Bottles slide along fixed guides on a conveyor, and this is the wearing face of such a guide.

- It goes onto an aluminium rail 1,784 mm long. The rail's head is a dovetail: 38.0 mm wide at the front, 32.8 mm wide 10 mm further back.
- The rail's last stud, M8, lies 45 mm from the infeed end. Its tip stands 4 mm proud of the rail's front and must never touch a bottle.
- Glass bottles of 90 mm rub past at 0.3 m/s, wet with beer or juice, and drag the strip downstream.
- Temperature 5 to 40 °C. Beyond the downstream end, 26 mm are free.
- The rail's middle may lie as low as 45 mm above the chain.
- Four per machine, 120 a year. A worn one should come off without touching the rail.

HDPE slides well on wet glass and does not scratch it. The section is constant, and 120 strips make some 214 m a year, so it is extruded and cut to length.

The strip is a C, 52 mm tall and 16 mm deep. Its dovetail pocket is 38.5 mm wide at the front and 33.3 mm at the back, which gives 0.25 mm of play a side on the rail's head. With a close fit many strips would jam on the rail: extruded HDPE varies by some ±0.3 mm across such a pocket, and at 5 °C it shrinks by another 0.09 mm. Of the 0.5 mm of play across the pocket, 0.5 - 0.3 - 0.09 = 0.11 mm is left at worst. The lips still reach 2.35 mm a side behind the head's front edges, so the strip can't come off forward. It slides on from the end and needs no screws in the running face. The front wall is 6 mm thick, so the stud's tip lies 2 mm below the running face of a new strip. Wear eats into that: the strip must be changed once 1.5 mm has worn off, before glass meets steel. The front corners are rounded by 2 mm.

The plastic grows far more than the rail: 1,739 mm x 0.00018 x 35 K = 11 mm. It is therefore pinned at one point only, by an 8.5 mm hole over the last stud. Because that point is at the infeed, the bottles pull the strip straight, and it grows into the free 26 mm.

The model, in CadQuery:

```python
"""Guide strip. It lies along x, with its infeed end at x = 1270; its running face is y = 0."""

import cadquery as cq

GUIDE_ENDS = (-514, 1270)
POSTS_X = (-355, 250, 1225)
PLAY = 0.25  # on each side of the rail's head, for the extrusion's tolerance and the cold

half = [(0, 26), (16, 26), (16, 16.4 + PLAY), (6, 19 + PLAY)]

result = (
    cq.Workplane("YZ", origin=(GUIDE_ENDS[0], 0, 0))
    .polyline(half + [(y, -z) for y, z in half[::-1]])
    .close()
    .extrude(GUIDE_ENDS[1] - GUIDE_ENDS[0])
    .edges("|X and <Y")
    .fillet(2)
    .edges("|X and >Y and (>Z or <Z)")
    .fillet(1)
    .faces("<Y")
    .workplane(origin=(POSTS_X[-1], 0, 0))
    .hole(8.5)  # the last stud pins the strip
)
```
